At each end of a gantry's beams a tube has to be closed against dust, and the end of a folding bellows held above it. The tube is 120 mm wide and 200 mm high. Taking the middle of its underside as datum, the bellows' end frame is 166 mm wide and reaches from 183 to 279 mm high, so it hangs a little over the beam's top edges; it has two M5 threads at 239 mm, 35 mm either side of the middle. The only load is the pull of the folding cloth. The ends of the beams are open to the hall, with nothing close by outside them. The yearly number is 80.

One flat plate can do both jobs, since the tube's end and the bellows' end lie in the same plane. A separate bellows bracket would add a piece and another seam.

The outline is a T. The stem is 120 mm wide, flush with the tube's sides. At 183 mm it widens to 166 mm and runs up to 279 mm, so it backs the bellows' whole end frame and leaves no gap for dust. Two 5.5 mm holes at 239 mm take the M5 screws from outside, where they can be reached with the bellows in place.

The load is small, so 5 mm of S235 is enough, and it welds readily to the tube. Laser cutting gives the outline and the holes in one operation. The corners are rounded to 4 mm.

CAD program (CadQuery, mm):

```python
"""Beam cap. Closes a tube and holds the end of its bellows."""

import cadquery as cq


def grid(xs, ys):
    return [(x, y) for x in xs for y in ys]


def row(count, pitch):
    """Evenly spaced values about zero."""
    return [(i - (count - 1) / 2) * pitch for i in range(count)]


CLEAR = {5: 5.5, 6: 6.6, 8: 9, 10: 11, 12: 13.5, 20: 22}  # ISO 273 clearance holes
GUIDE_30_HEIGHT = 42
PAD_T = 12
BEAM_Z = 2720
BEAM_TUBE = (120, 200, 4)
CAP_T = 5
BEAM_TOP = BEAM_Z + BEAM_TUBE[1]
BELLOWS_HALF = 83
BELLOWS_Z = 2903
BELLOWS_SCREWS = row(2, 70)
BELLOWS_SCREW_DROP = 40
DECK = (800, 660, 10)
BLOCK_PAD = (76, 68, 5)  # under the deck, milled after welding
DECK_Z = BEAM_TOP + PAD_T + GUIDE_30_HEIGHT + BLOCK_PAD[2]
DECK_TOP = DECK_Z + DECK[2]
BELLOWS_TOP = DECK_TOP + 10


def symmetric(half):
    """The points of an outline from its right half."""
    return [*half, *((-x, y) for x, y in reversed(half))]


half, z = BEAM_TUBE[0] / 2, BELLOWS_Z - BEAM_Z
cap = (
    cq.Workplane("XY")
    .polyline(symmetric([(half, 0), (half, z), (BELLOWS_HALF, z), (BELLOWS_HALF, BELLOWS_TOP - BEAM_Z)]))
    .close()
    .extrude(CAP_T)
    .edges("|Z")
    .fillet(4)
    .faces(">Z")
    .workplane(origin=(0, 0, 0))
    .pushPoints(grid(BELLOWS_SCREWS, (BELLOWS_TOP - BELLOWS_SCREW_DROP - BEAM_Z,)))
    .hole(CLEAR[5])
)

result = cap
```
